Needed: the moving half of a 50 Hz magnet, 50,000 a year.

- Datum: middle of its pole faces, z away from the fixed core.
- Fixed core: 18 mm deep; middle pole 16 mm wide, outer poles 9 mm wide ending at x ±30. The middle pole is 0.15 mm lower than the outer ones; this gap keeps the armature from sticking when the coil is switched off. Peak flux density in the middle pole is 1.32 T.
- Coil bobbin: when closed, its top is at z 7 and reaches x ±20.5. Its opening, 16.6 × 18.6 mm, surrounds the middle pole.
- Carrier: flat underside at z 18. Two cheeks, 18.4 mm apart in y, have 3.6 mm holes on the middle line at z 13.2, for a 3 mm slotted spring pin. The pin must grip the armature and stay loose in the cheeks.
- Motion: 6 mm, straight. Closed, the pin carries 40 N from the contact and return springs.
- Both outer poles must meet the core despite small errors of angle.

The flux alternates, so the piece is a stack of stamped 0.5 mm electrical-steel sheets, 18 mm deep, joined by two rivets. The pole faces are ground in one plane after riveting.

- The legs match the core's: 16 mm in the middle and 9 mm outside. They are 8 mm long, which leaves 1 mm between the yoke and the bobbin when closed.
- The yoke is 10 mm high. It carries half the middle leg's flux, for which 8 mm would give the same density.
- A single 3 mm hole at z 13 grips the spring pin. It lies 0.2 mm below the cheeks' holes, so 0.1 mm stays free under the carrier when the armature pulls. With one pin, loose in the cheeks, the armature can tilt until both outer faces lie on the core.
- The pin hole lies on the middle line, where the flux divides to either side.
- The rivets sit above the outer legs at x ±25.5, away from the middle leg.
- It weighs about 0.12 kg: 15.3 cm³ at 7.65 g/cm³.

CAD program (OpenSCAD, mm):

```openscad
// Armature.

$fn = 96;

SIDES = [-1, 1];
STACK = 18;
MAGNET_X = 30;
CENTRE_LEG = 16;
OUTER_LEG = 9;
YOKE = 10;
ARMATURE_H = 18;
PIN_Z = 13;
PIN_HOLE = 3;
RIVET_HOLE = 3.1;
ARMATURE_RIVETS = [for (s = SIDES) [s * 25.5, PIN_Z]];

// Half an E, legs up, from the yoke's back corner round to the centre leg.
function e_outline(height) =
    let (inside = MAGNET_X - OUTER_LEG)
    [
        [MAGNET_X, 0], [MAGNET_X, height],
        [inside, height], [inside, YOKE],
        [CENTRE_LEG / 2, YOKE], [CENTRE_LEG / 2, height]
    ];

// The whole E, legs up.
module e_profile(height) {
    half = e_outline(height);
    polygon(concat(
        half,
        [for (i = [len(half) - 1 : -1 : 0]) [-half[i][0], half[i][1]]]
    ));
}

module armature() {
    rotate([90, 0, 0])
        linear_extrude(height = STACK, center = true)
            difference() {
                // legs down
                translate([0, ARMATURE_H])
                    mirror([0, 1])
                        e_profile(ARMATURE_H);
                for (p = ARMATURE_RIVETS)
                    translate(p)
                        circle(d = RIVET_HOLE);
                translate([0, PIN_Z])
                    circle(d = PIN_HOLE);
            }
}

armature();
```
